Background: a water meter's gears must stay dry in a flooded pit. This piece is the lower part of their sealed capsule, closed above by a polycarbonate window. A magnet under it drives one inside. Heights are from the pressure cup's floor.

- Cup: bore 68 mm at the floor, widening 0.6 degrees a side, corner radius 3; its floor rises 0.2 mm under pressure.
- Window: joins permanently and airtight at 34.3, in a socket 68.4 mm across.
- Gear frame: three feet at radius 27 end at 1.6. Its plate, 64.65 mm across, lies from 6 to 8 and has a notch 2.4 mm wide at 180 degrees, from radius 30.4 out. The dial above is 65.1 mm across at 28.
- Inner magnet: 12 mm across, underside at 2.2; closer magnets drive better.
- End stone on the axis, 2 × 1 mm, top at 1.9.
- Iron dish with a 16 mm centre hole stands on the floor and must be centred.
- 20,000 a year, IP68.

The window is polycarbonate, so the case is too: like plastics weld ultrasonically into one airtight capsule. A flat rim 1.3 mm wide would not weld airtight reliably, though, so the case has a pointed ridge all round its rim, 0.5 mm high and 60 degrees at the tip, which melts as the rim sinks to 34.3. It is moulded as a plain pot and carries no water pressure, which allows 1.3 mm walls.

The floor lies between the magnets, so it is also only 1.3 mm. Its underside is at 0.3, clear of the cup's 0.2 mm rise. The bore is 65 mm at the floor and widens 0.6 degrees a side, which releases it from the mould and lets the dial down. About 0.2 mm is left to the cup all round.

Inside, a recess 0.7 mm deep and 2.15 mm wide takes the end stone with glue. A ring 15.8 mm across and 2 mm high centres the iron dish. A rib 2.2 mm wide at 180 degrees enters the plate's notch and keeps the works from turning.

The part in CadQuery (millimetres):

```python
"""Register case. Welded to the window in dry air, it makes the register a sealed capsule; origin on its floor."""

from math import radians, tan
import cadquery as cq

STONE_D = 2
STONE_H = 1
CUP_FLOOR_Z = 84
CUP_WEB = 2.3
CASE_BORE, CASE_T, CASE_FLOOR_Z = 32.5, 1.3, 85.6  # the case's underside is 0.3 over the cup's floor, which the pressure lifts by 0.2
STONE_Z = (CUP_FLOOR_Z - CUP_WEB, CASE_FLOOR_Z + 0.3 - STONE_H)
BEZEL_H = 3.8
SHIELD_HOLE = 16
PLATE_Z = 92
DIAL_Z = 112
DIAL_T = 2.5
CASE_TOP = DIAL_Z + DIAL_T + BEZEL_H
GLUE = 0.15
RIDGE_H, RIDGE_ANGLE = 0.5, 60  # stands on the rim, and melts in the weld until the rim meets the window
DRAFT = 0.6


def lean(height, angle=DRAFT):
    return height * tan(radians(angle))


def turned(*points):
    """The solid that a half section (r, z) sweeps about z."""
    return cq.Workplane("XZ").polyline(points).close().revolve(360, (0, 0, 0), (0, 1, 0))


def pad(length, width, z0, z1, draft=DRAFT):
    """A block from z0, where it has its size, to z1."""
    less = 2 * lean(abs(z1 - z0), draft)
    return (
        cq.Workplane("XY", origin=(0, 0, z0))
        .rect(length, width)
        .workplane(offset=z1 - z0)
        .rect(length - less, width - less)
        .loft(ruled=True)
    )


CASE_H = CASE_TOP - CASE_FLOOR_Z
CASE_ROOM = [(0, 0), (CASE_BORE, 0), (CASE_BORE + lean(CASE_H), CASE_H), (0, CASE_H)]

ring = SHIELD_HOLE / 2 - 0.1
rim, half = CASE_ROOM[2][0] + CASE_T / 2, lean(RIDGE_H, RIDGE_ANGLE / 2)
ridge = turned((rim - half, CASE_H), (rim + half, CASE_H), (rim, CASE_H + RIDGE_H))
room = turned(*CASE_ROOM).edges("<Z").fillet(2.2)
stone_seat = cq.Workplane("XY").circle((STONE_D + GLUE) / 2).extrude(STONE_Z[1] - CASE_FLOOR_Z)
post = pad(2.2, 2.2, 0.9, PLATE_Z - CASE_FLOOR_Z).union(pad(2.2, 2.2, 0.9, -0.3))

case = (
    turned((0, -CASE_T), (CASE_BORE + CASE_T, -CASE_T), (CASE_ROOM[2][0] + CASE_T, CASE_H), (0, CASE_H))
    .edges("<Z")
    .fillet(2.2 + CASE_T)
    .cut(room)
    .cut(stone_seat)
    .union(turned((ring - 1.1, 0), (ring, 0), (ring - 0.05, 2), (ring - 1.05, 2)))
    .union(post.translate((0.8 - CASE_BORE, 0, 0)))
    .union(ridge)
)

result = case
```
